Two brush rollers must turn in opposite directions from one motor, and between their gears run two identical intermediate gears, 600,000 a year in all. Heights count from the gearbox's floor, and the cover is at 10.5 mm: each gear turns on a fixed 2 mm steel pin, 20.8 mm from its partner and 20.8 mm from a 26-tooth roller gear of module 0.8 without profile shift, whose teeth lie between 6 and 10 mm. One of the two is also driven by a 12-tooth pinion of the same module, shift +0.3, 15.44 mm away, and on that pinion's axis a larger wheel, 25.7 mm across, turns at heights 2.5 to 5.5 mm. The teeth pass 7.7 N in use and 11.5 N at most, at 1,200 rpm, and the box should be quiet.

Light load, high speed and the wish for quiet point to moulded acetal, which also runs on the steel pin without a bush. At 11.5 N the tooth roots see only about 11 MPa over 4 mm of width.

With 20.8 mm between axes and module 0.8, the gear has 26 teeth like its neighbours. They lie at 6 to 10 mm, level with the roller gears.

Below the teeth a slim hub reaches down to 0.2 mm above the floor and holds the gear at its height. Its diameter comes from the large wheel next door. That wheel's teeth come within 2.6 mm of this gear's axis, so the hub is 4.4 mm across and passes with 0.4 mm to spare. That still leaves more than 1 mm of wall round the 2.1 mm bore.

On top a 5 mm collar, 0.3 mm high, rubs on the cover in place of the teeth. The same piece serves both positions, so one mould is enough.

The model, in CadQuery:

```python
"""Idler."""

import math
import cadquery as cq


def polar(r, angle):
    return r * math.cos(math.radians(angle)), r * math.sin(math.radians(angle))


DRAFT = 1
ROLLER_WHEEL = (0.8, 26)
BOX_H = 10.5


def teeth(gear, on):
    """Involute teeth at 20 degrees, drawn on the workplane."""
    module, z = gear
    pressure, pitch = math.radians(20), module * z / 2
    base, tip, root = pitch * math.cos(pressure), pitch + module, pitch - module * 1.25
    backlash = 0.1

    def half(r):
        roll = math.acos(base / r)
        return math.degrees((math.pi / 2 - backlash) / z + math.tan(pressure) - pressure - math.tan(roll) + roll)

    rise = [(r, half(r)) for r in (base, (base + tip) / 2, tip)]
    outline = on.moveTo(*polar(root, -half(base)))
    for k in range(z):
        a = 360 * k / z
        up, down = [polar(r, a - h) for r, h in rise], [polar(r, a + h) for r, h in rise[::-1]]
        if k:
            outline = outline.lineTo(*polar(root, a - half(base)))
        outline = (
            outline.lineTo(*up[0])
            .threePointArc(up[1], up[2])
            .lineTo(*down[0])
            .threePointArc(down[1], down[2])
            .lineTo(*polar(root, a + half(base)))
        )
    return outline.close()


gear = teeth(ROLLER_WHEEL, cq.Workplane("XY", origin=(0, 0, 6))).extrude(BOX_H - 0.5 - 6)
boss = cq.Workplane("XY", origin=(0, 0, 6)).workplane(invert=True).circle(4.4 / 2).extrude(6 - 0.2, taper=DRAFT)
rod = cq.Workplane("XY", origin=(0, 0, BOX_H - 0.5)).circle(5 / 2).extrude(0.3)
hole = cq.Workplane("XY").circle(2.1 / 2).extrude(BOX_H)

result = gear.union(boss).union(rod).cut(hole)
```
